- The front piece of a delivery robot's cargo lid. It fills the strip between the main lid skin and the fixed hood, round the hinge, and turns with the lid.
- Datum: the hinge axis on the robot's centre plane.
- Main skin: ends 79.5 mm aft. There it is about 521 mm wide at its lower edge, 86 mm below the axis; its sides lean in by 3 degrees and its crown lies about 10 mm below the axis.
- A strap 42 mm wide runs under that joint and reaches to 59 mm aft.
- Hinge barrel: 50 mm radius about the axis, with an upright back below it, ending 148 mm each side of centre.
- Hood: its edge is 17 mm ahead of the axis.
- Motion: the lid's rear edge lifts by 80 degrees.
- Outdoors, painted to match. 250 a year.

This piece continues the main skin's surface, so it gets the same treatment: 3 mm ASA, vacuum-formed, trimmed on the router and painted. The sides keep the 3 degree lean, which also frees it from the form.

Seen from above it is a U. A strip 26 mm deep crosses the lid, and a horn runs forward past each end of the hinge barrel. The notch between them is 299 mm wide and starts 52 mm aft of the axis. The notch's rear edge starts just below the axis, beside the barrel's upright back, and rises as the lid opens. Above the axis the barrel is round about it, so the 2 mm gap stays open as the lid turns.

The horns end 14 mm ahead of the axis, 3 mm short of the hood. Their lower edges swing aft as the lid opens, away from the hood. A low raised brow runs across the top. The rear edge leaves 19 mm of lap on the strap for bonding at the sides. The brow lifts off the strap, so on the centre line only the first 10 mm or so bonds, and the gap ahead of that grows to about 4 mm.

The model, in FreeCAD:

```python
"""Lid nose. X is forward, Y left and Z up, from the ground under the robot's middle axle; the hinge axis lies at x = 205, z = 598."""

import FreeCAD as App
import Part
from FreeCAD import Vector

SIDES = (-1, 1)  # right, left
WALL = 3
GAP = 3
DRAFT = 3
BODY_Y = 262
ROOF_CROWN = 2400
ROOF_R = 42
TAPER_X, TAPER = 110, 6
ROOF = [(-480, 589), (-250, 598), (0, 596), (220, 579), (440, 526)]  # x, height on the centre line
BROW, BROW_CROWN = [(131, 586), (146, 592), (230, 581)], 1500  # the step on the lid's nose
SEAM_X = 126
HOOD_X = 222
LID_Z = 512
AXLE_Z = 100
SCUTTLE_TOP = 548
HINGE_X = 205
BARREL_R = 50
KNUCKLE_Y = (120, 148)
LINER_TOP = 525


def block(x=(-600, 600), y=(-400, 400), z=(0, 900)):
    return Part.makeBox(x[1] - x[0], y[1] - y[0], z[1] - z[0], Vector(x[0], y[0], z[0]))


def arch(x, z, crown):
    """A section across the roof."""
    reach = 300
    eaves = z - reach ** 2 / 2 / crown
    right, left = Vector(x, -reach, eaves), Vector(x, reach, eaves)
    arc = Part.Arc(right, Vector(x, 0, z), left).toShape()
    lines = Part.makePolygon([left, Vector(x, reach, AXLE_Z), Vector(x, -reach, AXLE_Z), right])
    return Part.Wire([arc] + lines.Edges)


def lid_hull(inset=0):
    """The lid: the body's roof on a skirt that leans in."""
    below = 10
    roof = Part.makeLoft([arch(x, z - inset, ROOF_CROWN) for x, z in ROOF], True, False, False, 8)
    body = roof.common(block(x=(TAPER_X, HOOD_X + 6), z=(LID_Z - below, 900)))

    # the space outside each skirt, which tapers toward the nose
    for side in SIDES:
        outside = block(x=(-300, 300), y=sorted((0, side * 100)), z=(-200, 200))
        lean = App.Rotation(Vector(0, 0, 1), -side * TAPER) * App.Rotation(Vector(1, 0, 0), side * DRAFT)
        outside.Placement = App.Placement(Vector(TAPER_X, side * (BODY_Y - inset), LID_Z), lean) * outside.Placement
        body = body.cut(outside)
    body = body.removeSplitter()

    # the long edges between roof and skirt
    edges = [e for e in body.Edges if e.CenterOfMass.z > 550 and abs(e.CenterOfMass.y) > 200]
    return body.makeFillet(ROOF_R - inset, edges)


def nose_hull(inset=0):
    brow = Part.makeLoft([arch(x, z - inset, BROW_CROWN) for x, z in BROW], True, True)
    brow = brow.common(block(y=(-212, 212), z=(SCUTTLE_TOP, 900)))
    return brow.fuse(lid_hull(inset)).removeSplitter()


def barrel_notch():
    length, width = 2 * (BARREL_R + 102), 2 * KNUCKLE_Y[1] + 3
    x = HINGE_X + 100 - length / 2
    notch = Part.makeBox(length, width, 100, Vector(x, -width / 2, LINER_TOP))
    return notch.makeFillet(6, [e for e in notch.Edges if e.BoundBox.ZLength > 1])


def panel(form, bounds, outer=0):
    """One wall of a form, within bounds."""
    return form(outer).common(bounds).cut(form(outer + WALL))


part = panel(nose_hull, block(x=(SEAM_X + 1, HOOD_X - GAP), z=(LID_Z, 900)))
part = part.cut(barrel_notch())

result = part.removeSplitter()
Part.show(result)
```
